An overhead shuttle carries one growing raft at a time along a bridge. I need the part that hangs under its carriage and holds the raft.

Datum: the carriage's mounting face, z downward, and the centre line of the shuttle's rails. Four M8 points lie 530 mm apart across the bridge and 260 mm along it. The front posts of the bridge stand 330 mm from the centre line.

The raft is 1,200 mm long along the bridge and 600 mm wide. Its foot is 20 mm high and 550 mm wide; the body above it is 80 mm thick, with plants up to 60 mm tall. A shelf holds the raft up from below while the shuttle drives over it lengthwise, then sinks away. The raft will rest on rubber strip, 30 mm wide and 2 mm thick.

Load 15 kg, 0.5 m/s, ramps of 2 m/s². Humid air. Twelve a year.

The raft has to enter from the end and be left behind by a sinking shelf, so the underside must be open. A channel with two inward lips does this in one bent piece of 3.04 mm 5052.

The lips stand 558 mm apart. They pass the foot with 4 mm on each side and reach 21 mm under the body. The channel is 640 mm wide, 10 mm clear of the posts, and 162 mm deep. Above the raft, once it rests, that leaves 66 mm under the screw heads for plants. While the tray drives over it, the shelf holds the raft (20 - 5) / 2 = 7.5 mm higher, so that lip and rubber pass midway up its foot. That leaves 58 mm under the heads, 2 mm too little for the tallest plants. The four M8 screws must therefore have button heads, 4.4 mm high instead of 8 mm, which leave 62 mm. A length of 700 mm carries the middle of the raft.

Two windows in each wall save about 1 kg and leave three ribs 30 mm wide. Half the raft, 74 N, acts at worst on the lip's edge, 40 mm from the wall, and bends the ribs to 74 x 40 / 139 mm³ = 21 MPa, far below yield.

Each lip is 41 mm wide, which leaves a flat seat for the rubber beside the bend.

The part in OpenSCAD (millimetres):

```openscad
// Shuttle tray. It drives over the raft on the raised shelf, its lips beside the raft's foot; the shelf sinks and leaves the raft on them.
// At the bridge's far end the lift of the farm's growing rack takes the raft off in the same way

$fn = 96;
eps = 0.1;

THICK_SHEET = 3.04;
CLEAR_8 = 9;
SHUTTLE_TRAY = [640, 700, 162];
TRAY_LIP = 41;
TRAY_SCREWS = [530, 260];
bend_radius = 4;

width = SHUTTLE_TRAY[0];
length = SHUTTLE_TRAY[1];
depth = SHUTTLE_TRAY[2];

// The corners of a rectangle about the origin
module grid(dx, dy) {
    for (i = [-1, 1], j = [-1, 1])
        translate([i * dx / 2, j * dy / 2])
            children();
}

module rounded(width, height, corner) {
    offset(r = corner)
        square([width - 2 * corner, height - 2 * corner], center = true);
}

// The section of the bent sheet, open between the lips
module folded() {
    difference() {
        translate([0, depth / 2])
            difference() {
                rounded(width, depth, bend_radius + THICK_SHEET);
                rounded(width - 2 * THICK_SHEET, depth - 2 * THICK_SHEET, bend_radius);
            }
        translate([TRAY_LIP - width / 2, depth / 2])
            square([width - 2 * TRAY_LIP, depth]);
    }
}

module windows() {
    rotate([90, 0, 90])
        linear_extrude(width + 2, center = true)
            for (i = [-1, 1])
                translate([i * (length / 2 - 15) / 2, depth / 2 + 10])
                    rounded(length / 2 - 45, depth - 55, 12);
}

difference() {
    rotate([90, 0, 0])
        linear_extrude(length, center = true)
            folded();
    windows();
    grid(TRAY_SCREWS[0], TRAY_SCREWS[1])
        translate([0, 0, -eps])
            cylinder(d = CLEAR_8, h = THICK_SHEET + 2 * eps);
}
```
